A pocket remote for a prosthetic leg needs its back and sides. A front panel with keys and display closes it.

Datum: the middle of the back, z toward the front.
- Limit: 45 x 75 x 17 mm overall.
- Board: 35 x 56 x 1 mm, underside at z = 6.5 mm, with a coin cell beneath. Its 2.5 mm holes lie at x = ±13.5, y = -24.5 and -2 mm.
- Front panel: 36.7 x 58.5 x 1.5 mm, its back at z = 12.5 mm. It must not sink when a key is pressed. Its posts stand on the board over the four holes.
- Screws: 2.2 x 6.5 mm tapping, 4.2 mm heads, put in from behind and sunk below the surface.
- Drops, pockets, -10 to 60 °C.
- 2,000 a year.

A thin box that gets dropped and handled is a job for moulded ABS. It is 40 x 63.4 x 14 mm with 0.7° of draft, walls of about 2.3 mm below the panel and a back of 1.5 mm. A case 66 mm long would have end walls of 3.6 mm, which would show sink marks.

The panel lies in a 1.5 mm recess, flush with the rim. A 0.8 mm ledge carries it down each side. At the ends a ledge would thicken the walls again, so four narrow ribs stand on each end wall and carry the panel there.

Four posts rise from the back to z = 6.5 mm and hold the board; the half of the case above them stays free for the cell. Each is hollow from behind: a recess about 4.8 mm wide swallows the screw's head and ends in a 1.1 mm web. The screw crosses web and board and has 4.4 mm left for the panel's post. One set of four screws clamps case, board and panel.

Between the posts and their neighbours the mould's steel stands 5 mm deep. Posts 7 mm across the foot would leave it 0.6 mm thick at the side wall and, with ribs at x = ±12 mm, 0.3 mm at the lower posts; it would soon break. So the posts are 6.2 mm across the foot, with 0.7 mm of wall round the recess, which leaves 1 mm of steel at the side wall. The ribs stand at x = ±6.5 and ±10 mm. The outer ones leave 1.6 mm of steel at the lower posts, and the inner ones clear the keypad's rubber flange, into which ribs at ±4 mm would press 0.35 mm.

No screw holds the panel down beyond the upper two, so its last 31 mm, with the display, could spring up in a drop. A thin bead of neutral-cure silicone on the ledges and ribs of the upper half holds it there; it is cut and renewed when the cell is changed.

The part in build123d (millimetres):

```python
"""Remote case."""

import math
from build123d import *

BOTTOM = (Align.CENTER, Align.CENTER, Align.MIN)
REMOTE_W, REMOTE_H, REMOTE_D, REMOTE_R, REMOTE_WALL, REMOTE_END, REMOTE_DRAFT = 40, 63.4, 14, 4, 1.5, 2.3, 0.7
FACE_T = 1.5
FACE_LEDGE, FACE_RIB, FACE_RIB_XS = 0.8, (1, 1.2), (-10, -6.5, 6.5, 10)  # the face lies on a ledge down each side, and on four ribs at each end, clear of posts and keypad; silicone holds its upper half down
REMOTE_BOARD_Z = 6.5
REMOTE_WEB = 1.1
REMOTE_SCREWS = ((13.5, -24.5), (-13.5, -24.5), (13.5, -2), (-13.5, -2))


def tapered(plane, width, height, radius, depth, draft):
    """A rounded box that stands on a plane and grows by its draft."""
    g = 2 * abs(depth) * math.tan(math.radians(draft))
    with BuildSketch(plane) as foot:
        RectangleRounded(width, height, radius)
    with BuildSketch(plane.offset(depth)) as head:
        RectangleRounded(width + g, height + g, radius + g / 2)
    return Solid.make_loft([foot.sketch.face().outer_wire(), head.sketch.face().outer_wire()], ruled=True)


FACE_Z, FACE_SIZE = REMOTE_D - FACE_T, (REMOTE_W - 2 * REMOTE_WALL, REMOTE_H - 2 * REMOTE_END)

rim = Plane.XY.offset(REMOTE_D)
with BuildPart() as case:
    add(tapered(rim, REMOTE_W, REMOTE_H, REMOTE_R, -REMOTE_D, -REMOTE_DRAFT))
    fillet(case.edges().group_by(Axis.Z)[0], 1.5)
    add(tapered(rim, *FACE_SIZE, 1.5, -FACE_T, -REMOTE_DRAFT), mode=Mode.SUBTRACT)
    add(tapered(Plane.XY.offset(FACE_Z), FACE_SIZE[0] - 2 * FACE_LEDGE, FACE_SIZE[1] - 0.1, 1.5, REMOTE_WALL - FACE_Z, -REMOTE_DRAFT), mode=Mode.SUBTRACT)
    add([tapered(Plane((x, end * FACE_SIZE[1] / 2, FACE_Z)), FACE_RIB[0], 2 * FACE_RIB[1], 0.3, REMOTE_WALL - FACE_Z, REMOTE_DRAFT) for x in FACE_RIB_XS for end in (1, -1)])
    with Locations(*((x, y, REMOTE_WALL) for x, y in REMOTE_SCREWS)):
        Cone(3.1, 3, REMOTE_BOARD_Z - REMOTE_WALL, align=BOTTOM)  # leaves the mould 1 mm of steel at the side wall
    with Locations(*((x, y, 0) for x, y in REMOTE_SCREWS)):
        Cone(2.4, 2.3, REMOTE_BOARD_Z - REMOTE_WEB, align=BOTTOM, mode=Mode.SUBTRACT)
        Cylinder(1.25, REMOTE_BOARD_Z, align=BOTTOM, mode=Mode.SUBTRACT)

result = case.part
```
